A lead screw's two bearings are clamped by their inner rings, and a ring is needed on each side of the pair to pass the clamping force and up to 1.3 kN of thrust to the inner rings alone. Taking the bearings' end face as the datum, the inner ring has a 6 mm bore with a 0.2 mm chamfer and reaches out to 9.4 mm diameter, and the standing outer ring begins at 9.9 mm. On one side the clamping face is the end of a four-start thread, 8 mm outside and 6.2 mm at the root, with an undercut 0.4 mm long next to it; on the other it is a nut 10 mm across flats; 6,000 a year, greased, indoors.

Neither clamping face suits the bearing as it is. The nut is wider than the inner ring and would rub on the outer one, and the screw's thread offers only four ridges. A plain ring cures both, and the same one fits both sides.

Its outside is 8.5 mm, which covers the thread's end and stays 0.7 mm clear of the outer ring. The bore of 6.1 mm slides over the 6 mm journal. At 1 mm thick it spans the undercut and still sits on the journal. The hardest contact is at the thread's end, where about half of the ring from 6.2 to 8 mm is metal: 10 mm², or 130 MPa at 1.3 kN. The clamping force comes on top: tightened to 1 N m, the M6 nut gives about 0.8 kN (1 N m over 0.2 × 6 mm), so the contact sees up to 2.1 kN, or 210 MPa. Stainless 303 carries that, but even annealed it yields at about 240 MPa, so the nut is tightened to 1 N m and no more.

It is turned and parted off. The two faces are then ground parallel, because a wedge here would tilt the inner rings and bend the screw when the nut is tightened.

CAD program (FreeCAD, mm):

```python
"""Bearing spacer."""

import FreeCAD as App
import Part
from FreeCAD import Vector

SPACER_D, SPACER_BORE, SPACER = 8.5, 6.1, 1


def cylinder(d, z0, z1):
    """A round feature from z0 to z1, on the axis."""
    return Part.makeCylinder(d / 2, z1 - z0, Vector(0, 0, z0))


outside = SPACER_D
bore = SPACER_BORE
length = SPACER

plain = cylinder(outside, 0, length).cut(cylinder(bore, 0, length))

result = plain
Part.show(result)
```
